- Keeps a heavy track roller on the end of its stud.
- Datum: the roller's outer end face, on the stud's axis.
- The roller has a 35 mm bore and is 29 mm wide over its inner rings. They must be clamped against the stud's collar, 44 mm in diameter, while the outer ring turns.
- The stud ends 1 mm short of the datum. It has an M10 thread, 22 mm deep.
- A fixed upright passes 20 mm beyond the datum as the roller travels.
- Axial load: 2 kN, a tenth of the roller's 19.6 kN.
- One per machine, 60 a year, in a dry hall.

With only 20 mm to the passing upright, the screw's head must not stand proud. A cap head, 10 mm high, on this washer would leave less than 1 mm. I therefore use a plate thick enough to swallow a countersunk M10 head: 9.53 mm. That leaves more than 10 mm of clearance.

The disc is 44 mm across, the same as the stud's collar, so the inner rings are clamped over equal faces and the outer ring stays free. Because the stud ends 1 mm short, the washer bears on the roller and not on the stud.

Two kilonewtons are little for an M10 screw, so mild steel S235 is enough. The disc is cut from plate and tumbled. The hole is drilled and countersunk in a jig to keep it central, and zinc plating protects the washer.

CAD program (CadQuery, mm):

```python
"""Roller washer."""

import cadquery as cq

T10 = 9.53
CLEAR = {3: 3.4, 4: 4.5, 5: 5.5, 6: 6.6, 8: 9, 10: 11, 12: 13.5, 16: 17.5, 20: 22}
SUNK_HEAD = {6: 13.44, 10: 22.4}  # ISO 10642
LOAD_COLLAR_D = 44

washer = (
    cq.Workplane("XY")
    .circle(LOAD_COLLAR_D / 2)
    .extrude(T10)
    .faces(">Z")
    .workplane()
    .cskHole(CLEAR[10], SUNK_HEAD[10], 90)
)

result = washer
```
